A drone steers by a gyro and a barometer on a small board that floats on soft foam. Drafts from the propellers and stray touches upset both, so they need a cover.

Datum: top face of the main circuit board, at the middle of the sensor board.

- The sensor board is 14 mm square; its top is at +2.8 mm, with low chips on it. It moves on its foam and must touch nothing.
- Its flex lead leaves at the middle of the rear side and comes down to the main board 12 mm behind the datum. It is less than 2 mm high where it passes 9 mm behind.
- The barometer must follow the outside pressure.
- Wires cross at +10 mm.
- No holes in the main board are available.
- 100,000 a year.

No load reaches this part, so a plain moulded ABS box does the job.

It is 19 mm square at its foot and 7 mm high, with walls and roof of 1.15 mm. That leaves more than 1 mm round the floating board and 3 mm above it, so the foam can work freely. The top stays 3 mm below the wires.

One notch in the rear wall, 6 mm wide and 2 mm high, does two jobs. It lets the flex out without pinching it, and it lets the barometer breathe while the rest of the box keeps the draft off. A second vent would only invite a cross-flow.

With no holes to use, the rim is glued to the board. The walls have 1 degree of draft, and the corners are rounded inside and out to keep the wall even. The mould is a simple two-part one: the core forms the hollow and rises into the notch, so no slide is needed.

The part in build123d (millimetres):

```python
"""Sensor cover."""

import math
from build123d import *

STOUT = 1.15  # thickness of walls and roof
COVER = 19
COVER_H = 7
COVER_NOTCH = (6, 2)
ADD = Mode.ADD
CUT = Mode.SUBTRACT
CENTRE = [(0, 0)]


def slope(degrees):
    return math.tan(math.radians(degrees))


def pad(spots, size, foot, tip, mode=ADD, draft=0.6, r=0):
    """Rectangular ribs or pockets, of that size at the height tip and growing by the draft toward the height foot."""
    grow = abs(tip - foot) * slope(draft)
    with BuildSketch(Plane((0, 0, foot), (1, 0, 0), (0, 0, tip - foot))) as base:
        with Locations(*[(x, y if tip > foot else -y) for x, y in spots]):
            w, h = size[0] + 2 * grow, size[1] + 2 * grow
            RectangleRounded(w, h, r + grow) if r else Rectangle(w, h)
    extrude(base.sketch, abs(tip - foot), taper=draft, mode=mode)


with BuildPart() as cover:
    for inset, mode in ((0, ADD), (STOUT, CUT)):
        side, corner = COVER - 0.2 - 2 * inset, 1.5 * STOUT - inset
        with BuildPart(mode=mode) as block:
            pad(CENTRE, (side, side), 0, COVER_H - inset, draft=1, r=corner + 0.1)
            fillet(block.edges().group_by(Axis.Z)[-1], corner)
    pad([(0, COVER / 2)], (COVER_NOTCH[0], 4), 0, COVER_NOTCH[1], CUT, 0)  # for the sensor's flex, and to let the barometer breathe

result = cover.part
```
